Needed: the rocking half of a prosthetic ankle, 3,000 a year. It joins the leg's receiver to a hinge and works two elastic stops.

Dimensions from the hinge axis:

- Above: a male pyramid, 16 mm square at the top, 14 degrees a side, 10.5 mm high, on a 25 mm radius sphere. Its top may be 42 mm up at most. The receiver is 46 mm across and tilts 7 degrees.
- Hinge: a 12 mm pin, its middle 0.038 mm over size and pressed in. It turns in two eyes of 22 mm diameter whose inner faces are 14.2 mm apart, with a 1 mm washer each side. The eyes' forged flanks widen downwards, to 22.9 mm across at 4.5 mm below the axis, and the floor between the eyes lies 11.5 mm below it.
- Behind: a 19 mm rubber bumper, 32 mm back, standing 23 mm below. It needs 32.5 mm of height at rest and its head, which tapers from 17.4 to 14.6 mm, must be held.
- Ahead: a rubber pad, 2.5 mm below, from 13 to 42 mm, with 1.7 mm studs.
- Travel: 15 degrees toes-down, 6 up.
- Load: 130 N m on the pad each step, 306 N m once; 50 N m on the bumper each step, 155 N m once.
- Rain and sweat.

Every step loads this piece, so fatigue and corrosion choose the material: stainless steel 420, tempered to 30 HRC. Drop forging gives the arm, dome, nose and lug in one. The pyramid, the arches over the eyes and the pin's bore are then milled, and the bore is ground after hardening.

The pyramid's root is a smooth 2 mm radius, which leaves a neck 11.7 mm square. I estimate 190 to 260 MPa there at roll-over, to be proved by test. This counts on the receiver's cup, held hard on the sphere by its screws, to take about half of the moment: the neck alone would bear 130,000 / (11.7³ / 6) = 490 MPa.

The lug is 12 mm wide, to fit between the washers. The arches have a 12.2 mm radius, 1.2 mm over the eyes. Each is drawn out 1 mm to the front for clearance at the front stop, and meets the lug in a 1.5 mm radius.

The rear cap has a tapered socket for the bumper's head, its floor 9.5 mm up. The cap's top stays at 15 mm, 5.5 mm below the crown, for the tilted receiver. The nose's flat underside is 2 mm below the hinge, where it rests on the studs.

CAD program (CadQuery, mm):

```python
"""Ankle body. The rocking half of the ankle: the forging with its pyramid, crown, arches and the pin's seat machined."""

import math
import cadquery as cq

BUMPER_X = -32
PARTING_Z, FORGE_DRAFT, SKIRT_DRAFT = 3, 5, 3.5
BLEND, SMALL_BLEND = 2, 0.6  # the forging's fillets
PYRAMID, PYRAMID_Z, PYRAMID_CORNER = 16, 31, 3.5  # the standard male pyramid of modular limbs, for a four-screw receiver
PYRAMID_FLANK = 14  # 14 degrees, cut by the 76 degree dovetail cutter
PYRAMID_ROOT, PYRAMID_EDGE = 2, 0.4  # the root is one smooth radius all round, cut by a ball mill
ROOT_RELIEF = 0.1  # it dips under the flanks, so that no mark of the dovetail cutter's corner stays in the neck
DOME_D, CROWN_D, CROWN_Z, DOME_R = 40, 22.8, 20.5, 25  # the receiver's cup slides on this sphere
DOME_Z = CROWN_Z - math.sqrt(DOME_R**2 - CROWN_D**2 / 4) + math.sqrt(DOME_R**2 - DOME_D**2 / 4)
ROOT_Z = CROWN_Z + PYRAMID_ROOT  # the centre of the root's radius, and how far it lies from the pyramid's axis
ROOT_X = PYRAMID / 2 - (PYRAMID_Z - ROOT_Z) * math.tan(math.radians(PYRAMID_FLANK)) + (PYRAMID_ROOT - ROOT_RELIEF) / math.cos(math.radians(PYRAMID_FLANK))
ARM_R, ARM_ROOT, ARM_Z = 11.7, (9, 14.4), 11
CAP_D, CAP_Z, CAP_ROUND = 20.6, 15, 3  # clears a receiver 46 across, tilted back by 7 degrees
SOCKET_D, SOCKET_Z, SOCKET_DRAFT, SOCKET_LIP = 17.6, 9.5, 7, 0.8  # takes the bumper's head; its round lip spares the rubber
HOLLOW_X, HOLLOW_Z, HOLLOW = -17, 8, (6.5, 18)  # lightens the arm from below
NOSE_X, NOSE_R, NOSE_ROOT, NOSE_TOP, NOSE_UNDER = 26.5, 13, (9, 16.3), 4.3, -2  # its flat underside is the front stop
RIB_R, RIB_W, RIB_Z = 9.7, 3.2, 7
RAMP_FROM, RAMP_Z = 25, 6.4  # the floor inside the rib sweeps up to the dome
LUG_R, LUG_W, ARCH_R = 10.5, 12, 12.2  # the lug between the eyes, and the arches over them
ARCH_AHEAD, ARCH_CORNER = 1, 1.5  # each arch is drawn out to the front, to clear the eye's forged flank at the front stop, and meets the lug in a radius
STOCK = 1  # left on the forgings where they are machined
PIN_D = 12
LEAD_IN = 0.5


def tan(degrees):
    return math.tan(math.radians(degrees))


def tongue(length, radius, root):
    """The plan of an arm along +x: a round end at length, and two straight sides that run from it to the root's corners."""
    angle = math.pi - math.atan2(root[1], length - root[0]) - math.acos(radius / math.hypot(length - root[0], root[1]))
    x, y = length + radius * math.cos(angle), radius * math.sin(angle)
    return (
        cq.Sketch()
        .segment((x, y), root)
        .segment(root, (root[0], -root[1]))
        .segment((root[0], -root[1]), (x, -y))
        .arc((x, -y), (length + radius, 0), (x, y))
        .assemble()
    )


def drafted(plan, z0, z1, edge, draft=FORGE_DRAFT):
    """A pad of a forging that narrows from z0 to z1, its far edge rounded."""
    pad = (
        cq.Workplane("XY", origin=(0, 0, z0))
        .placeSketch(plan)
        .extrude(abs(z1 - z0), taper=draft)
        .faces(">Z")
        .edges()
        .fillet(edge)
    )
    return pad if z1 > z0 else pad.rotate((0, 0, z0), (1, 0, z0), 180)


def nearest_edge(body, place):
    """The edge of the body that passes closest to a place."""
    point = cq.Vertex.makeVertex(*place)
    return min(body.edges().vals(), key=lambda edge: edge.distance(point))


def ankle_forging():
    """The ankle body as forged: dome, rear arm and cap, nose and rib, and the lug.
    With the pyramid's stub milled away, the sphere runs through to the crown."""
    skirt = DOME_D / 2 + (DOME_Z - PARTING_Z) * tan(SKIRT_DRAFT)
    nose, arm = tongue(NOSE_X, NOSE_R, NOSE_ROOT), tongue(-BUMPER_X, ARM_R, ARM_ROOT)
    cap = cq.Sketch().push([(BUMPER_X, 0)]).circle(CAP_D / 2 + tan(FORGE_DRAFT))
    socket = cq.Sketch().push([(BUMPER_X, 0)]).circle(SOCKET_D / 2)
    hollow = cq.Sketch().push([(HOLLOW_X, 0)]).rect(*HOLLOW).reset().vertices().fillet(2.8)
    slot = cq.Sketch().push([(NOSE_X / 2, 0)]).slot(NOSE_X, 2 * RIB_R)
    inner_slot = cq.Sketch().push([(NOSE_X / 2, 0)]).slot(NOSE_X, 2 * (RIB_R - RIB_W))

    rib = drafted(slot, NOSE_TOP - 1, RIB_Z, 0.8).cut(
        cq.Workplane("XY", origin=(0, 0, NOSE_TOP - 1)).placeSketch(inner_slot).extrude(RIB_Z, taper=-FORGE_DRAFT)
    )
    rib = rib.newObject(rib.faces(">Z").val().innerWires()[0].Edges()).fillet(0.8)
    foot = DOME_D / 2 - 1
    ramp = (  # the sweep up to the dome
        cq.Workplane("XZ")
        .moveTo(foot, RAMP_Z)
        .lineTo(foot, NOSE_TOP - 1)
        .lineTo(RAMP_FROM, NOSE_TOP - 1)
        .lineTo(RAMP_FROM, NOSE_TOP + 0.1)
        .radiusArc((foot, RAMP_Z), 12)
        .close()
        .extrude(RIB_R - RIB_W / 2, both=True)
    )
    rib = rib.union(ramp)

    side_x, side_z = LUG_R * math.cos(math.radians(FORGE_DRAFT)), -LUG_R * math.sin(math.radians(FORGE_DRAFT))
    top = side_x + (PARTING_Z - side_z) * tan(FORGE_DRAFT)
    blend_z = NOSE_UNDER - BLEND  # the centre of the blend between the lug and the nose's underside
    blend_x = math.sqrt((LUG_R + BLEND) ** 2 - blend_z**2)
    share = LUG_R / (LUG_R + BLEND)
    cheek = (
        cq.Workplane("XZ")
        .moveTo(-top, PARTING_Z)
        .lineTo(-side_x, side_z)
        .threePointArc((0, -LUG_R), (blend_x * share, blend_z * share))
        .radiusArc((blend_x, NOSE_UNDER), BLEND)  # it sweeps into the nose's underside, which is pulled at every step
        .lineTo(LUG_R + BLEND, NOSE_UNDER)
        .lineTo(LUG_R + BLEND, PARTING_Z)
        .close()
        .extrude(LUG_W, both=True)
    )
    foot = LUG_W / 2 + STOCK
    root = foot + (PARTING_Z + LUG_R) * tan(FORGE_DRAFT)
    lug = cheek.intersect(
        cq.Workplane("YZ")
        .polyline([(-foot, -LUG_R - 1), (foot, -LUG_R - 1), (root, PARTING_Z), (-root, PARTING_Z)])
        .close()
        .extrude(2 * LUG_R, both=True)
    )

    dome = (
        cq.Workplane("XZ")
        .moveTo(CROWN_D / 2, CROWN_Z)
        .lineTo(0, CROWN_Z)
        .lineTo(0, PARTING_Z)
        .lineTo(skirt, PARTING_Z)
        .lineTo(DOME_D / 2, DOME_Z)
        .radiusArc((CROWN_D / 2, CROWN_Z), -DOME_R)
        .close()
        .revolve(360, (0, 0, 0), (0, 1, 0))
        .edges(cq.selectors.RadiusNthSelector(1))  # the shoulder
        .fillet(BLEND)
    )
    forging = (
        dome.union(drafted(arm, PARTING_Z, ARM_Z, 1.2).rotate((0, 0, 0), (0, 0, 1), 180))
        .union(drafted(cap, ARM_Z - 2, CAP_Z, CAP_ROUND))
        .union(drafted(nose, PARTING_Z, NOSE_TOP, 0.8))
        .union(drafted(nose, PARTING_Z, NOSE_UNDER, 1.2))
        .union(rib)
        .union(lug)
    )
    for radius, places in ((BLEND, [(0, LUG_W / 2 + 2, PARTING_Z), (0, -LUG_W / 2 - 2, PARTING_Z), (-LUG_R, 0, PARTING_Z)]),  # the lug's root
                           (SMALL_BLEND, [(-DOME_D / 2, 0, ARM_Z)]),  # arm to dome
                           (SMALL_BLEND, [(NOSE_X + RIB_R, 0, NOSE_TOP)]),  # round the rib
                           (SMALL_BLEND, [(NOSE_X + RIB_R - RIB_W, 0, NOSE_TOP)]),
                           (SMALL_BLEND, [(BUMPER_X + CAP_D / 2, 1, ARM_Z)])):  # round the cap
        forging = forging.newObject([nearest_edge(forging, place) for place in places]).fillet(radius)
    forging = forging.cut(drafted(socket, PARTING_Z, SOCKET_Z, 2, SOCKET_DRAFT))
    forging = forging.newObject([nearest_edge(forging, (BUMPER_X, SOCKET_D / 2, PARTING_Z))]).fillet(SOCKET_LIP)
    return forging.cut(drafted(hollow, PARTING_Z, HOLLOW_Z, 1.5, SOCKET_DRAFT))


def root_point(angle):
    """A point of the root's radius in the pyramid's section; the angle counts up from the level, towards the neck."""
    return ROOT_X - PYRAMID_ROOT * math.cos(math.radians(angle)), ROOT_Z + PYRAMID_ROOT * math.sin(math.radians(angle))


def pyramid():
    """Flank and root as one section, swept round the outline of the top, about a square core."""
    core, run_out = PYRAMID / 2 - PYRAMID_CORNER + 0.5, PYRAMID_FLANK + math.degrees(math.acos(1 - ROOT_RELIEF / PYRAMID_ROOT))
    half, flat = PYRAMID / 2, PYRAMID / 2 - PYRAMID_CORNER
    outline = (
        cq.Workplane("XY", origin=(0, 0, PYRAMID_Z))
        .moveTo(half, -flat)
        .lineTo(half, flat)
        .radiusArc((flat, half), -PYRAMID_CORNER)
        .lineTo(-flat, half)
        .radiusArc((-half, flat), -PYRAMID_CORNER)
        .lineTo(-half, -flat)
        .radiusArc((-flat, -half), -PYRAMID_CORNER)
        .lineTo(flat, -half)
        .radiusArc((half, -flat), -PYRAMID_CORNER)
        .close()
    )
    post = (
        cq.Workplane("XZ", origin=(0, -flat, 0))
        .moveTo(*root_point(-90))
        .threePointArc(root_point(0), root_point(run_out))
        .lineTo(half, PYRAMID_Z)
        .lineTo(core, PYRAMID_Z)
        .lineTo(core, CROWN_Z)
        .close()
        .sweep(outline, transition="transformed")
    )
    square = cq.Workplane("XY", origin=(0, 0, CROWN_Z)).rect(2 * core, 2 * core).extrude(PYRAMID_Z - CROWN_Z)
    return post.union(square).faces(">Z").edges().chamfer(PYRAMID_EDGE)


arch = (
    cq.Workplane("XZ")
    .workplane(offset=LUG_W / 2)
    .center(ARCH_AHEAD / 2, 0)
    .slot2D(ARCH_AHEAD + 2 * ARCH_R, 2 * ARCH_R)
    .extrude(DOME_D)
    .faces(">Y")
    .edges()
    .fillet(ARCH_CORNER)
)
pin = cq.Workplane("XZ").circle(PIN_D / 2).extrude(DOME_D / 2, both=True)  # ground H6 for the pin

body = ankle_forging().union(pyramid()).cut(arch).cut(arch.mirror("XZ")).cut(pin)
body = (
    body.edges("%CIRCLE")
    .filter(lambda e: abs(e.radius() - PIN_D / 2) < 0.01 and abs(e.Center().x) < 0.01)
    .chamfer(LEAD_IN)
)

result = body
```
